- Lifting column of a 10 t bottle jack, with a hand-turned extension screw inside. Datum: the plane where the screw's head lands; lengths run down from it, in mm.
- Piston: shoulder at 171, with a spigot 31.07 in diameter and 16 long, pressed in.
- Screw: Tr 28 × 3. Neck 27.5 in diameter to 5, thread from 9 to 107, tail to 113. A spring ring on the tail, 26.5 outside, has its upper face at 109 and must stop the screw after 70 of travel. It is fitted from below.
- The screw's head is 38 across with a 4.5 edge radius.
- Slides in a cap bored 41.15, through a rubber O-ring.
- Carries 98.1 kN in compression at any screw position.
- Exposed to rain and grit when raised.
- Low-priced product, 50,000 a year.

The ram must be a nut at the top and a hollow column below, so it is turned from C45 tube, threaded, hardened to 26 HRC and ground outside to 41 mm. It is left unplated to save cost, and needs an oil film against rust.

The thread ends 39 mm down, because the ring at 109 mm must meet it after 70 mm. The ring's 26.5 mm outside catches the 25 mm thread crest. At full extension nearly ten turns still carry the load, at about 80 MPa on the flanks. Below the thread the bore is 30 mm, which gives the threading tool a run-out and the ring free passage.

The mouth is 29.5 mm wide for 6 mm, to clear the screw's neck. A 1 mm rim surrounds the rounded underside of the lowered head.

The bottom 18 mm is bored to 31 mm, 0.07 mm under the spigot. This is the weakest section: 98,100 / 565 mm² = 173 MPa.

The model, in CadQuery:

```python
"""Ram. z = 0 is the floor of the recess in its top, on which the saddle lands."""

from math import radians, tan
import cadquery as cq

CLOSED_H = 230
LIFT = 150
FLOOR_Z = 18
CAP_TOP_Z = 214
CAP_ROOF = 18
RAM_D = 41
RIM_D = 36
RIM_H = 1
MOUTH_D = 29.5
MOUTH_L = 6
RAM_BORE = 30
NUT_L = 39
SPIGOT_D = 31
SPIGOT_L = 16
TR_PITCH = 3
TR_NUT_MINOR = 25
TR_NUT_MAJOR = 28.5
TR_TIP = 1.05
TR_ANGLE = 30
SADDLE_H = 10
TOOTH_H = 3
PISTON_H = CAP_TOP_Z - CAP_ROOF - LIFT - FLOOR_Z
RAM_L = CLOSED_H - SADDLE_H - TOOTH_H - FLOOR_Z - PISTON_H


def turned(*outline):
    """A solid of revolution about z through the points (diameter, z)."""
    return (
        cq.Workplane("XZ")
        .polyline([(d / 2, z) for d, z in outline])
        .close()
        .revolve(360, (0, 0, 0), (0, 1, 0))
    )


def thread_turn(root_d, crest_d):
    """One turn of a trapezoidal groove, rising from z = 0 on +x."""
    root, mouth = root_d / 2, crest_d / 2 + (0.2 if crest_d > root_d else -0.2)
    half = TR_TIP / 2 + abs(mouth - root) * tan(radians(TR_ANGLE / 2))
    path = cq.Wire.makeHelix(TR_PITCH, TR_PITCH, root)
    return (
        cq.Workplane("XZ")
        .polyline([(root, -TR_TIP / 2), (mouth, -half), (mouth, half), (root, TR_TIP / 2)])
        .close()
        .sweep(path, isFrenet=True)
    )


RAM_RECESS = [(RIM_D, RIM_H), (RIM_D - 2 * RIM_H, 0), (MOUTH_D, 0), (MOUTH_D, -MOUTH_L), (TR_NUT_MINOR, -MOUTH_L)]

seat = SPIGOT_L + 2 - RAM_L
ram = turned(*reversed(RAM_RECESS), (RAM_D - 3, RIM_H), (RAM_D, RIM_H - 2.5), (RAM_D, -RAM_L), (SPIGOT_D, -RAM_L), (SPIGOT_D, seat), (RAM_BORE, seat),
             (RAM_BORE, -NUT_L), (TR_NUT_MINOR, -NUT_L))
groove = thread_turn(TR_NUT_MAJOR, TR_NUT_MINOR)
for turn in range(MOUTH_L // TR_PITCH, NUT_L // TR_PITCH + 2):
    ram = ram.cut(groove.translate((0, 0, -turn * TR_PITCH)))

result = ram
```
